- The soft face between a gripper's jaw and the end of a row of six cartons.
- Backing: a flat aluminium plate, 300 x 160 mm with 5 mm corners. Four M5 countersunk screws, heads 11.2 mm across, lie 100.5 mm either side of the middle and 25 mm from the top and bottom edges. They must stay reachable.
- Carton face: 310 x 194 mm, printed card. The next row stands right beside it.
- With the jaw closed on a row of normal length, plate and carton are 9 mm apart. Rows vary by a few millimetres.
- Push: 760 N. The pads also carry the row's 15 kg by friction.
- Wear part, 300 a year plus spares.

Card dents under a hard edge, and a stiff pad would touch only the longest corner. Soft sponge rubber bears over the whole face: 760 / (300 × 160) = 0.016 MPa. It also grips card well, though the friction still has to be tested.

The pad is 12 mm thick. In a 9 mm gap it is squeezed by 3 mm, a quarter of its thickness, so it still presses on a row that is slightly short and gives way to one that is long.

Its outline matches the plate, 300 x 160 mm. That is narrower than the carton, so the neighbouring row isn't touched.

Four 13 mm holes stand over the screw heads. A key goes in through them, and the plate comes off with its pad glued on. A steel-rule die cuts outline and holes in one stroke and costs little, which suits a flat part that is replaced often.

CAD program (FreeCAD, mm):

```python
"""Jaw pad. X starts at its middle; Y points up and starts at the jaw's pivot, 85 mm above the pad's top edge. The glued face lies on z = 0."""

import FreeCAD as App
import Part
from FreeCAD import Vector

CHANNEL_W = 200
CHANNEL_T = 10
ARM_T = 10
ARCH_OUT = CHANNEL_W / 2 - CHANNEL_T
JAW_PLAY = 0.5
BUSH_FLANGE = 2
PIVOT_COLLAR = (26, 3)
LEVER_IN = ARCH_OUT + PIVOT_COLLAR[1] + JAW_PLAY + BUSH_FLANGE
JAW_PLATE = (300, 160, 6)
PAD_T = 12
JAW_TOP = -85
JAW_SCREWS = (JAW_TOP - 25, JAW_TOP - JAW_PLATE[1] + 25)
JAW_HOLES = [(way * (LEVER_IN + ARM_T / 2), y) for way in (1, -1) for y in JAW_SCREWS]
PAD_HOLES = [Part.makeCylinder(13 / 2, PAD_T, Vector(x, y, 0)) for x, y in JAW_HOLES]  # the plate comes off with its pad on

pad = Part.makeBox(JAW_PLATE[0], JAW_PLATE[1], PAD_T, Vector(-JAW_PLATE[0] / 2, JAW_TOP - JAW_PLATE[1], 0))
corners = [e for e in pad.Edges if e.BoundBox.ZLength > PAD_T / 2]
pad = pad.makeFillet(5, corners)

result = pad.cut(PAD_HOLES)
Part.show(result)
```
